- Keeps a 12 mm finger out of the mouth of a burner's nozzle, just above a patient. 200 a year.
- Datum: the burner's axis. The nozzle's bore is 70 mm. The guard's upper face lies 4.2 mm above the mouth, on three M3 pillars at radius 30, at 0, 120 and 240°.
- Six notches in the nozzle's wall rise 15 mm from its mouth.
- An ash flap, a ring 34 mm across, fills the middle. It hinges at 300°, radius 21.5, and swings down through the guard by 60°. Its tail lies behind the hinge.
- A 3 mm rod comes up at 300°, radius 29, to push the tail. Nothing else may reach it.
- Three sensors at 153, 180 and 207° look down and inward, and cross the guard at radius 22.
- Cool incoming air; no load but a prodding finger.

A flat plate on the pillars does it: 1.5 mm aluminium, laser cut, tumbled and anodised black.

The disc is 69 mm across and leaves 0.5 mm to the nozzle. Seen from the side, it closes the bottom of the notches, so 10.8 mm of their 15 mm height stays open. That passes air but no finger.

The centre is bored 41 mm, which leaves 3.5 mm round the closed flap. At the hinge the bore widens into a notch 22 mm wide, out to radius 24.5, because the ring's shoulder dips through there as it opens. With the flap shut, that gap is 7.5 mm deep.

For the sensors, a curved slot 11 mm wide follows radius 22 from 153 to 207°. It runs into the bore, and from the flap's edge to its far side is 10.5 mm, again under a finger.

Beyond that notch the tail stays covered but for one 5 mm hole, which gives the rod 1 mm all round.

In the notch the tail's first 3 mm, from radius 21.5 to 24.5, lie bare, 1 mm above the guard. A round 12 mm fingertip can't push them. To rise the 2.5 mm from the guard's underside to the flap, its crown must stand √(6² − 3.5²) = 4.9 mm in from the notch's end, at radius 19.6. That is inside the hinge, where it only presses the flap shut. Something slimmer, such as a pencil, could still push the tail there, as it could through the hole.

CAD program (CadQuery, mm):

```python
"""Scald guard. z = 0 on its underside, +z up towards the burner; angles run anticlockwise seen from above."""

import math
import cadquery as cq

SENSORS = {"Distance sensor": (153, 9), "Laser pointer": (207, 6), "Skin thermometer": (180, 9)}  # angle and diameter


class TRAP:
    pcd = 60  # the circle of the guard's pillars


FLAP_TURN = -60


class GUARD:
    d = 69
    t = 1.5
    bore = 41
    bay_r = 22
    bay_w = 11
    notch = (24.5, 22)
    knock_r = 29
    knock_d = 5


CLEAR = {3: 3.4, 4: 4.5, 5: 5.5, 6: 6.6, 8: 9}


def polar(r, angle):
    return (r * math.cos(math.radians(angle)), r * math.sin(math.radians(angle)))


def circle_of(pcd, count, start=0):
    return [polar(pcd / 2, start + 360 * k / count) for k in range(count)]


def sensor_bay():
    """The arced slot that the sensors look through."""
    first_sensor, *_, last_sensor = sorted(angle for angle, _ in SENSORS.values())
    middle = (first_sensor + last_sensor) / 2
    end_r = GUARD.bay_w / 2
    inner, outer = GUARD.bay_r - end_r, GUARD.bay_r + end_r
    # the tips of the round ends, square to the radius through each end's centre
    tip_r = math.hypot(GUARD.bay_r, end_r)
    tip_angle = math.degrees(math.atan2(end_r, GUARD.bay_r))
    return (
        cq.Workplane("XY")
        .moveTo(*polar(outer, first_sensor))
        .threePointArc(polar(outer, middle), polar(outer, last_sensor))
        .threePointArc(polar(tip_r, last_sensor + tip_angle), polar(inner, last_sensor))
        .threePointArc(polar(inner, middle), polar(inner, first_sensor))
        .threePointArc(polar(tip_r, first_sensor - tip_angle), polar(outer, first_sensor))
        .close()
        .extrude(GUARD.t)
    )


def flap_notch():
    """The flap's neck swings here."""
    return (
        cq.Workplane("XY")
        .box(*GUARD.notch, GUARD.t, centered=(False, True, False))
        .edges("|Z")
        .fillet(2)
        .rotate((0, 0, 0), (0, 0, 1), FLAP_TURN)
    )


def guard():
    """Shuts the nozzle's mouth and notches to a finger of 12, and covers the flap's tail beyond the notch, but for the rod's hole."""
    return (
        cq.Workplane("XY")
        .circle(GUARD.d / 2)
        .circle(GUARD.bore / 2)
        .pushPoints([polar(GUARD.knock_r, FLAP_TURN)])
        .circle(GUARD.knock_d / 2)
        .pushPoints(circle_of(TRAP.pcd, 3))
        .circle(CLEAR[3] / 2)
        .extrude(GUARD.t)
        .cut(sensor_bay())
        .cut(flap_notch())
    )


result = guard()
```
